- Ties the lower edge of a street sweeper's plastic nose to the chassis, so that the nose comes off with one screw at each block.
- Datum: the screw's axis and the rail's top face; forward is positive.
- Rail: 40 mm wide, ending 20 mm ahead of the screw. An M6 x 16 screw comes up through its 3 mm top wall.
- Nose: 4 mm ABS. Its inner face slopes at 46° to the level, upward and forward. It is 95 mm ahead of the screw at rail height and 124 mm ahead at 30 mm up. The block is bonded to it.
- Free room: 100 mm behind the screw.
- Load: 100 N in any direction, from the 7 kg nose over bumps.
- Spray. 400 a year.

Between the rail's end and the nose lies a gap of 75 mm, so the block has to reach out over it. A length of 40 x 30 mm bar in 6061-T6 does that without a bracket or a tool. It is as wide as the rail, and spray doesn't rust it.

The front is sawn at 46° to lie flat on the nose. That gives a bond of 40 x 42 mm, where 100 N is only 0.06 MPa. The block starts 20 mm behind the screw and is 115 mm long at the bottom, 144 mm at the top.

The M6 thread is cut from below, 22 mm deep, and leaves 8 mm of metal over it. The screw enters by 13 mm, about twice its diameter. Bending is slight: 100 N x 124 mm in a section 30 mm high is about 2 MPa.

CAD program (CadQuery, mm):

```python
"""Nose block. It lies on a rail, with y pointing up and z forward, and is cut to the slope of the nose's chin.

The origin is on the screw's axis, 15 mm over the rail's top face."""

import math

import cadquery as cq

WALL = 4
NOSE_SEAM = -283
NOSE_DEPTH = 250
NOSE_MID = 628
NOSE_FACE = (481, 86, 86, 76)  # half width, height over and under the middle, corner radius
NOSE_SLOPES = (10, 53, 46)  # sides, brow and chin, from the forward direction
CHASSIS_TOP = 480
NOSE_BLOCK_Y = -365
NOSE_BLOCK = (40, 30)

# a point on the chin's outer face, from the block's origin
CHIN_Y = NOSE_MID - NOSE_FACE[2] - (CHASSIS_TOP + NOSE_BLOCK[1] / 2)
CHIN_Z = NOSE_DEPTH - 8 + NOSE_BLOCK_Y - NOSE_SEAM


def chin(y):
    """How far forward the chin's inner face is at that height."""
    slope = math.radians(90 - NOSE_SLOPES[2])
    return CHIN_Z + (y - CHIN_Y) * math.tan(slope) - WALL / math.cos(slope)


half = NOSE_BLOCK[1] / 2
block = (
    cq.Workplane("YZ")
    .polyline([(-half, -20), (half, -20), (half, chin(half)), (-half, chin(-half))])
    .close()
    .extrude(NOSE_BLOCK[0] / 2, both=True)
    .faces("<Y")
    .workplane(origin=(0, 0, 0))
    .hole(6, 22)
)

result = block
```
